- Fixes the lower end of a solder-wire needle relative to a soldering iron, so that the wire keeps meeting the tip.
- Datum: an M3 thread in a ring on the iron's neck, 17 mm to the right of the iron's axis.
- The other end goes to an M3 thread in the needle's clamp, 43.2 mm to the left and 38.6 mm down. Both seats lie in one plane, 8 mm behind the iron's axis.
- In between it crosses behind the iron's sleeve, which is 14 mm across.
- Screw heads are 5.7 mm across. The joints must turn while the needle is being set.
- Load: up to 10 N of wire push at the clamp.
- Warm, with flux spatter; the tip is at 380 °C, about 32 mm from the clamp.
- 300 a year.

The two threads are √(43.2² + 38.6²) = 58 mm apart, so this is a flat bar with 58 mm centres. Lying behind the seats' plane, it passes the iron's sleeve with 1 mm to spare, and no bend is needed.

The strip is 3 mm thick and 4.4 mm wide. If all 10 N bent it across its full length, the stress would be 10 x 58 / (3 x 4.4² / 6) = 60 MPa, which mild steel carries. The round ends are 9.4 mm across, to seat the screw heads, with 3.4 mm holes that let the bar turn during setting.

It is laser-cut from DC01, tumbled and blackened. Blackening gives only light protection against flux; the part is cheap and comes off with two screws.

The part in OpenSCAD (millimetres):

```openscad
// Needle stay, drawn flat: origin at the hole for the needle's clamp, x toward the hole for the ring.
//
// STAY_TOP (ring) and STAY_END (clamp) are measured from the iron's tip, with z up the iron's axis and y to the back.

$fn = 96;

CLEAR_3 = 3.4;  // ISO 273 medium
IRON_TILT = 18;
NEEDLE_TILT = -37;
RING_Z = 54;
LINK_Y = 8;
NEEDLE_CLAMPS = [57, 32];
NEEDLE_LINK_T = 3;

// A point so far from the tip, leaning by angle toward +x.
function polar(radius, angle, y = 0) = [radius * sin(angle), y, radius * cos(angle)];

STAY_TOP = [17, LINK_Y, RING_Z + 3];
STAY_END = polar(NEEDLE_CLAMPS[1], NEEDLE_TILT - IRON_TILT, LINK_Y);

// A rectangle of a sketch, by its edges.
module patch(x0, x1, y0, y1) {
    translate([x0, y0])
        square([x1 - x0, y1 - y0]);
}

length = norm(STAY_TOP - STAY_END);

module stay() {
    linear_extrude(height = NEEDLE_LINK_T)
        difference() {
            union() {
                patch(0, length, -2.2, 2.2);
                for (x = [0, length])
                    translate([x, 0])
                        circle(r = 4.7);
            }
            for (x = [0, length])
                translate([x, 0])
                    circle(d = CLEAR_3);
        }
}

stay();
```
